- Carries camera and radio above the small computer in a robot's positioning module, and keeps the computer's warm air off the camera.
- Datum: centre of the module's underside; y to the rear, z up.
- Four posts, 10 mm, at (±78, -14) and (±78, 20), tops at z = 51, M3 threads.
- Camera, 115 g: back face at y = -26.4, M4 threads at x = ±47.5, z = 38.5.
- Radio board: 44 x 48 mm, holes on 36 x 40 about (-46, 4), M3 screws from above.
- Fan: 40 mm square at (0, 10), top at z = 46.1, blowing up.
- Outlets: two 33 x 5.5 mm slots in the rear wall, at x = 0, z = 55.8 and 63.8. The wall's inside is at y = 53, the roof's at z = 69.5.
- A plug for an 18 x 4.5 mm header at (0, -18) must pass.
- 20 a year.

Brackets, fan guard and air duct in one piece would be a difficult mould, but printing in PA12 does it directly.

The base is a 4 mm plate, 170 mm wide, at z = 49. Recesses of 11 mm, 2 mm deep, drop over the post ends and locate it before any screw goes in. Two lugs hang down from the front edge for the camera, each with two gussets, since the camera's weight pulls forward of them.

Over the fan the plate has five slots, which let air through and keep leads out. A collar reaches down to 0.9 mm above the fan's frame. All round, that gap still opens 4 x 38 x 0.9 = 137 mm², against 350 mm² for the two outlets, so about a quarter of the warm air leaks back under the plate, behind the camera. The gap must be closed with a ring of soft foam, 1.5 mm thick and 40 mm square with a 38 mm hole, glued onto the fan's frame before the tray goes on. Above the slots a hood, 33 x 13.5 mm inside, runs to 1 mm from the rear wall and covers both outlets.

Four bosses lift the radio board 4 mm and take melted-in M3 inserts. A 24 x 8 mm opening passes the header's plug.

The part in build123d (millimetres):

```python
"""Module tray. The camera hangs on its lugs and the radio stands on its bosses; it keeps the leads out of the fan and the fan's warm air from the camera."""

from build123d import *

CLEAR = {3: 3.4, 4: 4.5, 5: 5.5, 6: 6.6}
CAMERA_D = 26
CAMERA_BASELINE = 95
MODULE_D = 112
MODULE_WALL = 3
MODULE_SPLIT = 38.5
MODULE_CAMERA_Y = -MODULE_D / 2 + MODULE_WALL + 0.6
FAN_Y, FAN_W = 10, 40
SPI_HEADER = (0, -18)
CARRY_Z, CARRY_T, CARRY_W, CARRY_BACK, CARRY_SEAT, CARRY_PLAY = 49, 4, 170, 33, 2, 1
CARRY_POSTS, CARRY_POST_D = [(a * 78, y) for a in (1, -1) for y in (-14, 20)], 10
LUG_T, LUG_W, SPI_SLOT = 4, 26, (24, 8)
HOOD_W = 33
HOOD_H = 13.5
HOOD_WALL = 2
COLLAR_W = FAN_W + 2
COLLAR_H = 2
HOOD_Z = CARRY_Z + CARRY_T
UWB_MIDDLE = (-46, 4)
UWB_Z = 57
UWB_PITCH = (36, 40)
UP = (0, 0, 1)
DOWN = (0, 0, -1)
FRONT = (0, -1, 0)


def facing(point, way):
    """A place whose z axis points the given way."""
    return Plane(point, z_dir=way).location


def level(points, z, way=UP):
    return [facing((x, y, z), way) for x, y in points]


def grid(pitch, middle=(0, 0)):
    return [(middle[0] + a * pitch[0] / 2, middle[1] + b * pitch[1] / 2) for a in (1, -1) for b in (1, -1)]


UWB_HOLES = grid(UWB_PITCH, UWB_MIDDLE)

front, top, lug_low = MODULE_CAMERA_Y + CAMERA_D, CARRY_Z + CARRY_T, MODULE_SPLIT - 7
hood_end = MODULE_D / 2 - MODULE_WALL - CARRY_PLAY
hood_long = hood_end - (FAN_Y - COLLAR_W / 2)
with BuildPart() as tray:
    with BuildSketch(Plane.XY.offset(CARRY_Z)):
        with Locations((0, front)):
            RectangleRounded(CARRY_W, CARRY_BACK - front, 3, align=(Align.CENTER, Align.MIN))
        with Locations(SPI_HEADER):  # the SPI lead comes up here with its plug
            RectangleRounded(*SPI_SLOT, 2, mode=Mode.SUBTRACT)
        with Locations((0, FAN_Y)):  # fan guard
            with GridLocations(7, 0, 5, 1):
                SlotOverall(FAN_W - 4, 5, rotation=90, mode=Mode.SUBTRACT)
        with Locations((0, hood_end)):  # floor of the hood
            Rectangle(HOOD_W + 2 * HOOD_WALL, hood_end - CARRY_BACK, align=(Align.CENTER, Align.MAX))
    extrude(amount=CARRY_T)
    with Locations((0, hood_end, HOOD_Z)):  # hood, open at the rear
        Box(HOOD_W + 2 * HOOD_WALL, hood_long, HOOD_H + HOOD_WALL, align=(Align.CENTER, Align.MAX, Align.MIN))
        Box(HOOD_W, hood_long - HOOD_WALL, HOOD_H, align=(Align.CENTER, Align.MAX, Align.MIN), mode=Mode.SUBTRACT)
    with BuildSketch(Plane.XY.offset(CARRY_Z)):  # collar over the fan's frame
        with Locations((0, FAN_Y)):
            Rectangle(COLLAR_W, COLLAR_W)
            Rectangle(FAN_W - 2, FAN_W - 2, mode=Mode.SUBTRACT)
    extrude(amount=-COLLAR_H)
    with Locations((0, front, CARRY_Z)):  # front rib, and lugs for the camera
        Box(CAMERA_BASELINE, LUG_T, 5, align=(Align.CENTER, Align.MIN, Align.MAX))
        with GridLocations(CAMERA_BASELINE, 0, 2, 1):
            Box(LUG_W, LUG_T, CARRY_Z - lug_low, align=(Align.CENTER, Align.MIN, Align.MAX))
    with BuildSketch(*[Plane.YZ.offset((s * CAMERA_BASELINE + e * (LUG_W - MODULE_WALL)) / 2) for s in (1, -1) for e in (1, -1)]):
        Polygon((front + LUG_T, lug_low), (front + 20, CARRY_Z), (front + LUG_T, CARRY_Z), align=None)
    extrude(amount=MODULE_WALL / 2, both=True)
    with BuildSketch(Plane.XY.offset(top)):
        with Locations(*UWB_HOLES):
            Circle(4)
    extrude(amount=UWB_Z - top)
    with Locations(*level(UWB_HOLES, UWB_Z)):
        Hole(4 / 2, 6)
    with Locations(*level(CARRY_POSTS, CARRY_Z, DOWN)):  # the posts' ends locate it
        CounterBoreHole(4 / 2, (CARRY_POST_D + CARRY_PLAY) / 2, CARRY_SEAT)
    with Locations(*[facing((s * CAMERA_BASELINE / 2, front, MODULE_SPLIT), FRONT) for s in (1, -1)]):
        Hole(CLEAR[4] / 2, LUG_T)

result = tray.part
```
